- Closes the opening in the back of a soldering robot's hollow beam, through which the X motor is fitted and serviced.
- Datum: the beam's right end and the middle of its height. The opening starts at that end, runs 63 mm inward and is 64 mm high.
- The beam's rear wall is flat, 102 mm high and 3 mm thick, of aluminium that may be tapped. Behind it, beside the opening, 6 mm is free.
- The upright's rear face continues flush from the beam's end. The hatch must rest on the beam alone.
- The motor ends 5 mm inside the rear face.
- It carries only its own weight, indoors among flux fumes.
- 300 a year.

The hatch has to cover a hole and come off again; nothing presses on it. A flat plate laser cut from 1.21 mm aluminium 5052 does that at about 20 g (88 x 69 x 1.21 mm), and needs no tool for 300 a year. It is tumbled and anodised.

It measures 88 mm across the beam's height and 69 mm along the beam. The 12 mm laps above and below the opening carry the screws: each 3.4 mm hole has its centre 6 mm from the opening and 6 mm from the plate's edge. At the inner end there are no screws beyond the opening, so 6 mm of lap is enough. At the beam's end the plate stops flush, which keeps it off the upright.

Four M3 screws, 76 x 50 mm apart, go into threads in the 3 mm wall. The 6 mm behind the wall takes their ends.

The model, in build123d:

```python
"""Motor hatch."""

from build123d import *

THIN = 1.21
CLEARANCE = {2: 2.4, 3: 3.4, 4: 4.5, 5: 5.5, 6: 6.6, 8: 9}
BASE_HALF = 335
UPRIGHT_D = 95
BEAM_FRONT = 28
BEAM_BACK = BEAM_FRONT - UPRIGHT_D
MOTOR_NOTCH = (64, 63)
MOTOR_HATCH_LAP = (12, 6)
TURNS = {"+Z": Rot(0, 0, 0), "-Z": Rot(180, 0, 0), "-Y": Rot(90, 0, 0), "+Y": Rot(-90, 0, 0), "+X": Rot(0, 90, 0), "-X": Rot(0, -90, 0)}


def spot(way, level, point):
    """A place on the face that looks along way; point gives the other two coordinates in the order x, y, z."""
    at = list(point)
    at.insert("XYZ".index(way[1]), level)
    return Pos(*at) * TURNS[way]


def spots(way, level, points):
    return [spot(way, level, point) for point in points]


def grid(us, vs):
    return [(u, v) for u in us for v in vs]


def pair(half, middle=0):
    return (middle - half, middle + half)


def corners(width, height, middle=(0, 0)):
    return grid(pair(width / 2, middle[0]), pair(height / 2, middle[1]))


def within(frames, places):
    return [frame * place for frame in frames for place in places]


def seen_from(frame, places):
    return within([frame.inverse()], places)


MOTOR_HATCH_SCREWS = spots("-Z", BEAM_BACK - THIN, corners(76, 50, (0, BASE_HALF - 35)))
BELOW = (Align.CENTER, Align.CENTER, Align.MAX)
CUT = Mode.SUBTRACT


def patch(us, vs, radius=0, mode=Mode.ADD):
    """A rectangle of the sketch between two values each way."""
    size = abs(us[1] - us[0]), abs(vs[1] - vs[0])
    with Locations((sum(us) / 2, sum(vs) / 2)):
        if radius:
            RectangleRounded(*size, radius, mode=mode)
        else:
            Rectangle(*size, mode=mode)


def drill(places, d, depth, start=0):
    """Holes down from each place, beginning start below it. Through threads are drawn so, at their major diameter."""
    with Locations(*within(places, [Pos(0, 0, -start)])):
        Cylinder(d / 2, depth, align=BELOW, mode=CUT)


def clear(places, thread, depth):
    drill(places, CLEARANCE[thread], depth)


with BuildPart() as part:
    with BuildSketch():
        patch(pair(MOTOR_NOTCH[0] / 2 + MOTOR_HATCH_LAP[0]), (-MOTOR_NOTCH[1] - MOTOR_HATCH_LAP[1], 0), 2)
    extrude(amount=-THIN)
    clear(seen_from(Pos(0, BASE_HALF, BEAM_BACK), MOTOR_HATCH_SCREWS), 3, THIN)

result = part.part
```
